- Joins the upright steering stem of a stand-on tractor to a handlebar column that tilts.
- Datum: the tilt axis, on the stem's centreline.
- Stem: top face 30 below, 50 across, edge bevelled by 4, with a spigot 31.9 across and 5 high. Cables come up its 25 mm bore in a plastic liner, 24.9 across, that ends 58 above the axis; both must pass through.
- Column: tube, 52 wide inside, its inner walls 42 ahead of the axis and 50 behind, leaning 12 to 21° back. It reaches 60 below the axis, over the joint with the stem.
- Two shoulder screws on the tilt axis, one from each side, with M12 threads 12 long.
- A clamp stud, M10, enters from the right, 42.4 behind and 50.6 above. It pulls the tube's right wall against this part; the tube must then be centred on the stem.
- Load: 112 N·m about the tilt axis, 195 N·m at the stem.
- Annual quantity: 200.

Three holes in two directions must be true to one another, and the part is small and solid. That suits milling from a sawn block of S235, which also welds well to the stem.

It is 51 wide, 1 less than the tube. The clamp draws the right wall onto it, so the bore sits 0.48 off the block's middle and the tube ends up centred. The 25 mm bore leaves at least 12.5 mm of wall for the pivot threads, so the screws stop short of the cables.

At the clamp, 66 mm from the axis, 112 N·m is 1.7 kN, little for an M10 stud. A 32 mm recess, 6 deep, locates the stem's spigot. The foot is hardly wider than the stem, so the weld lies in the stem's bevel. It is dressed flush, as the tube's side walls pass about 1 mm from it.

The profile leans back to carry the clamp's thread and still clears the tube's rear wall by 4 mm at its steepest.

The part in FreeCAD (millimetres):

```python
"""Tilt block. The origin is on the tilt axis in the block's middle, 0.48 to the right of the stem's centreline; +x is left, +y behind, +z up."""

import math
import FreeCAD as App
import Part
from FreeCAD import Vector

THROUGH = 1800


def sin(angle):
    return math.sin(math.radians(angle))


def cos(angle):
    return math.cos(math.radians(angle))


def polar(r, angle):
    return r * cos(angle), r * sin(angle)


PIVOT_Z = 1046
LEAN = 17
BLOCK_Z = PIVOT_Z - 30
STEM_BORE = 25
STEM_SPIGOT = (32, 6)
COLUMN_W = 60
COLUMN_WALL = 4
BLOCK_W, BLOCK_X = COLUMN_W - 2 * COLUMN_WALL - 1, -0.48  # 1 of play in the tube; the clamp draws the right wall onto the block
# corners (y, z, rounding radius)
TILT_BLOCK = [(-28, BLOCK_Z - PIVOT_Z, 3), (28, BLOCK_Z - PIVOT_Z, 3), (57, 48, 8), (54, 66, 8), (22, 66, 8), (-28, 4, 8)]
CLAMP_R, CLAMP_ANGLE = 66, 67  # from the pivot, in the column
CLAMP_AT = polar(CLAMP_R, CLAMP_ANGLE - LEAN)

points = [Vector(-BLOCK_W / 2, y, z) for y, z, r in TILT_BLOCK]
block = Part.Face(Part.makePolygon(points + points[:1])).extrude(Vector(BLOCK_W, 0, 0))
for radius in (3, 8):
    corners = [Vector(0, y, z) for y, z, r in TILT_BLOCK if r == radius]
    edges = [e for e in block.Edges if any(e.CenterOfMass.distanceToPoint(c) < 0.01 for c in corners)]
    block = block.makeFillet(radius, edges)

X, Z = Vector(1, 0, 0), Vector(0, 0, 1)
stem_bore = Part.makeCylinder(STEM_BORE / 2, THROUGH, Vector(-BLOCK_X, 0, -THROUGH / 2), Z)
stem_spigot = Part.makeCylinder(STEM_SPIGOT[0] / 2, STEM_SPIGOT[1], Vector(-BLOCK_X, 0, BLOCK_Z - PIVOT_Z), Z)
pivot_hole = Part.makeCylinder(12 / 2, THROUGH, Vector(-THROUGH / 2, 0, 0), X)
clamp_hole = Part.makeCylinder(10 / 2, THROUGH, Vector(-THROUGH / 2, *CLAMP_AT), X)
for tool in (stem_bore, stem_spigot, pivot_hole, clamp_hole):
    block = block.cut(tool)

result = block.removeSplitter()
Part.show(result)
```
